A centrifugal fan wheel needs its rear disc, which carries seven blades and fixes the wheel to the motor's rotor.

The blades are 2 mm aluminium 5052. Their roots stand on the disc's air side between radii 130 and 224 mm. At 1,250 rpm each blade pulls outward with 470 N, about half of it on this disc.

The rotor offers a flat seat, 210 mm outside. From it a 165.94 mm register stands 2 mm towards the inlet. Six M6 threads lie on a 190 mm circle at 0, 60, 120, 180, 240 and 295°. They pass on 5.3 N·m and hold the wheel against 50 N of air thrust towards the inlet.

The wheel weighs 2.8 kg and must go back after removal without new balancing; the rotating parts may have 317 g·mm of unbalance in all. Stay within 500 mm diameter and 25 mm behind the seat. The air is damp, from -20 to 60 °C. Plan for 4,000 a year.

Since the blades are aluminium 5052, the disc is too: like alloys can be TIG welded together. It is 2 mm sheet, the same thickness as the blades and as deep as the rotor's register.

The disc is spun over a flat mandrel, which turns its edge into a rim 8 mm high overall. The rim stiffens the thin sheet and points to the rear, so the air side stays smooth. Its inner bend radius is 4 mm, two thicknesses, to spare the sheet from cracking. At 472 mm outside, the disc is flat out to radius 230 mm, 6 mm past the blade roots.

Bore and screw holes are milled in one set-up after spinning, so they are true to each other. The 166 mm bore has 0.06 mm of play on the register. Refitting can add 0.06 × 2,800 g = 168 g·mm, about half of the 317 allowed. The 6.6 mm holes leave the M6 screws 0.3 mm all round, so the register does the centring. The hole at 295° lets the wheel fit one way only.

CAD program (FreeCAD, mm):

```python
"""Backplate. z = 0 is its air side and +z points to the rear, so the rotor's seat lies at z = 2; angles count anticlockwise as seen from the rear."""

from math import cos, radians, sin, sqrt

import FreeCAD as App
import Part
from FreeCAD import Vector

SHEET = 2
EDGE_BREAK = 0.3  # chamfer on both edges of the rim's end and on the bore's rear edge
BACKPLATE_R = 236
RIM_BEND = 4
BACKPLATE_RIM = 8
WHEEL_SCREW_R, WHEEL_SCREW_ANGLES = 95, (0, 60, 120, 180, 240, 295)  # one is set off, so that the balanced wheel fits one way only
WHEEL_BORE = 166


def polar(r, angle):
    return r * cos(radians(angle)), r * sin(radians(angle))


WHEEL_HOLES = [polar(WHEEL_SCREW_R, angle) for angle in WHEEL_SCREW_ANGLES]


def make_backplate():
    bore, inside = WHEEL_BORE / 2, BACKPLATE_R - SHEET
    # both radii of the rim's bend share this centre
    bend_r, bend_z = inside - RIM_BEND, SHEET + RIM_BEND

    def bend(radius):
        middle = radius / sqrt(2)
        return Part.Arc(
            Vector(bend_r, 0, bend_z - radius),
            Vector(bend_r + middle, 0, bend_z - middle),
            Vector(bend_r + radius, 0, bend_z),
        ).toShape()

    rim = Part.makePolygon([
        Vector(BACKPLATE_R, 0, bend_z),
        Vector(BACKPLATE_R, 0, BACKPLATE_RIM - EDGE_BREAK),
        Vector(BACKPLATE_R - EDGE_BREAK, 0, BACKPLATE_RIM),
        Vector(inside + EDGE_BREAK, 0, BACKPLATE_RIM),
        Vector(inside, 0, BACKPLATE_RIM - EDGE_BREAK),
        Vector(inside, 0, bend_z),
    ])
    disc = Part.makePolygon([
        Vector(bend_r, 0, SHEET),
        Vector(bore + EDGE_BREAK, 0, SHEET),
        Vector(bore, 0, SHEET - EDGE_BREAK),
        Vector(bore, 0, 0),
        Vector(bend_r, 0, 0),
    ])
    profile = Part.Face(Part.Wire([bend(RIM_BEND + SHEET)] + rim.Edges + [bend(RIM_BEND)] + disc.Edges))
    plate = profile.revolve(Vector(0, 0, 0), Vector(0, 0, 1), 360)

    holes = [Part.makeCylinder(6.6 / 2, SHEET + 2, Vector(x, y, -1)) for x, y in WHEEL_HOLES]
    return plate.cut(Part.makeCompound(holes))


result = make_backplate()
Part.show(result)
```
